Background: a crop-spraying drone stands on two 20 mm aluminium skids and lands many times a day on tracks, concrete and pickup beds. The bare tube would scratch, slip and pass every knock on to the frame.

Requirements, measured along the skid from its middle:
- cover the skid between a leg fitting that ends at 92 mm and a rubber end cap, 30 mm across, that starts at 228 mm;
- leave the end cap to touch the ground first;
- stay in place without adhesive, and come off by hand when worn;
- stand wet ground and spray;
- share a landing load of 818 N with three others;
- 4,000 a year.

Something soft, replaceable and held only by its own grip: a length of foam tube, pushed over the skid's end before the cap. It is cut from extruded stock, so it needs no mould. The stock must be closed-cell foam, such as EPDM, as open cells would soak up water and spray.

The bore is 19.4 mm on a 20 mm skid. The foam stretches by 0.6 mm and holds itself, yet can be pulled off when worn. The outside is 29 mm, half a millimetre inside the cap all round, so on flat ground the tougher cap touches first and the foam takes over as it sinks in or the ground is uneven. That leaves a wall of 4.8 mm to give way in a landing.

The gap to cover is 228 - 92 = 136 mm. I cut 134 mm, which allows for a rough saw cut and lets the cap seat fully.

The model, in CadQuery:

```python
"""Skid sleeve, along z. Its inner end, z = 0, lies 94 mm from the skid's middle."""

import cadquery as cq

SKID_L = 490
LEG_Y = 76
TEE_RUN = 32
SKID_SLEEVE_D = 29
SKID_CAP_L = 22
SKID_CAP_END = 5
SOFT_BORE = 19.4
SKID_SLEEVE_WALL = (SKID_SLEEVE_D - SOFT_BORE) / 2
SKID_SLEEVE_L = SKID_L / 2 + SKID_CAP_END - SKID_CAP_L - LEG_Y - TEE_RUN / 2 - 2
d = SKID_SLEEVE_D
wall = SKID_SLEEVE_WALL
length = SKID_SLEEVE_L

result = (
    cq.Workplane("XY")
    .circle(d / 2)
    .circle(d / 2 - wall)
    .extrude(length)
)
```
